A rotary encoder rides on the end of a motor's shaft, and its body must not turn with it. The body has two M3 threads 22 mm above and below the axis. The motor offers two M3 posts 38 mm to the left and right, in a plane 1.4 mm in front of the encoder's face; 1 mm washers lie on that face. A 12 mm shaft passes through the middle, and the room round it is 107 mm across. The shaft's end wanders by up to 0.05 mm and shifts a little along its axis, and neither may load the encoder's small bearings. At fitting, the body must turn 5° each way before it is locked. Up to 110 °C, 1500 a year.

The part has to be stiff in twist and soft in every other direction. A plain arm would be stiff along its length as well, so I use a frame of four narrow leaves, 76 × 60 mm, with a cross brace joining its corners.

The side leaves carry the post pads, and the top and bottom leaves carry the encoder's tabs. In twist the leaves are pulled and pushed along their length. When the encoder moves sideways, one pair bends. With leaves 1.5 mm wide I estimate under 180 N/mm, so 0.05 mm of wander gives about 9 N; this is to be tested. The 0.4 mm thickness lets it yield along the axis.

The post holes are slots with 6.6 mm of travel, which gives the 5° each way. A 16 mm hole clears the shaft.

It is laser-cut from hard 301 strip, with 1 mm radii in the corners against cracks.

The model, in FreeCAD:

```python
"""Torque spring. Four narrow leaves round a cross brace, two on the posts and two on the encoder: stiff in twist, soft across and along the axis."""

import math
import FreeCAD as App
import Part
from FreeCAD import Vector

DRAFT = 1.5
CLEARANCE = {2.5: 2.9, 3: 3.4, 4: 4.5, 5: 5.5, 6: 6.6, 8: 9, 10: 11}  # ISO 273 medium
POST_R = 38
POST_M = 3
ENCODER_SCREW_R = 22
SPRING_T, SPRING_LEAF, SPRING_H, SPRING_BRACE, SPRING_PAD, SPRING_HUB, SPRING_CORNER = 0.4, 1.5, 60, 6, 8, (16, 30), 1
TRIM = 5  # degrees each way that the spring's slots let the encoder be turned to the magnets' zero


def polar(r, angle):
    return r * math.cos(math.radians(angle)), r * math.sin(math.radians(angle))


def circle_of(r, count, start=0):
    return [polar(r, start + 360 * k / count) for k in range(count)]


def lean(depth, angle=DRAFT):
    return depth * math.tan(math.radians(angle))


POSTS = circle_of(POST_R, 2)
ENCODER_SCREWS = circle_of(ENCODER_SCREW_R, 2, 90)
ORIGIN, Z = Vector(0, 0, 0), Vector(0, 0, 1)


def bore(points, d, z0, z1):
    return [Part.makeCylinder(d / 2, z1 - z0, Vector(x, y, z0)) for x, y in points]


def plate(length, height, x=0, y=0):
    return Part.makeBox(length, height, SPRING_T, Vector(x - length / 2, y - height / 2, 0))


def slot(x, y, separation, d):
    r, h = d / 2, separation / 2
    a, b = Vector(x + r, y - h, 0), Vector(x + r, y + h, 0)
    c, e = Vector(x - r, y + h, 0), Vector(x - r, y - h, 0)
    outline = Part.Wire([
        Part.LineSegment(a, b).toShape(),
        Part.Arc(b, Vector(x, y + h + r, 0), c).toShape(),
        Part.LineSegment(c, e).toShape(),
        Part.Arc(e, Vector(x, y - h - r, 0), a).toShape(),
    ])
    return Part.Face(outline).extrude(Vector(0, 0, SPRING_T))


width, travel, tab = 2 * POST_R, 2 * lean(POST_R, TRIM), (SPRING_H + SPRING_PAD) / 2 - ENCODER_SCREW_R
slope = math.degrees(math.atan2(SPRING_H, width))

frame = plate(width + SPRING_LEAF, SPRING_H + SPRING_LEAF).cut(plate(width - SPRING_LEAF, SPRING_H - SPRING_LEAF))
brace = plate(math.hypot(width, SPRING_H) + SPRING_BRACE / 2, SPRING_BRACE)
braces = [brace.rotated(ORIGIN, Z, side * slope) for side in (-1, 1)]
# the hub's seam lies inside a brace, so that it leaves no edge on the outline
hub = Part.makeCylinder(SPRING_HUB[1] / 2, SPRING_T).rotated(ORIGIN, Z, slope)
pads = [plate(SPRING_PAD, SPRING_PAD + travel, x, y) for x, y in POSTS]
tabs = [plate(SPRING_PAD, tab, 0, side * (SPRING_H - tab) / 2) for side in (-1, 1)]

part = frame.multiFuse(braces + [hub] + pads + tabs).removeSplitter()
corners = [e for e in part.Edges if abs(e.CenterOfMass.z - SPRING_T / 2) < 1e-3]
part = part.makeFillet(SPRING_CORNER, corners)

holes = bore([(0, 0)], SPRING_HUB[0], 0, SPRING_T)
holes += [slot(x, y, travel, CLEARANCE[POST_M]) for x, y in POSTS]
holes += bore(ENCODER_SCREWS, CLEARANCE[POST_M], 0, SPRING_T)

result = part.cut(holes)
Part.show(result)
```
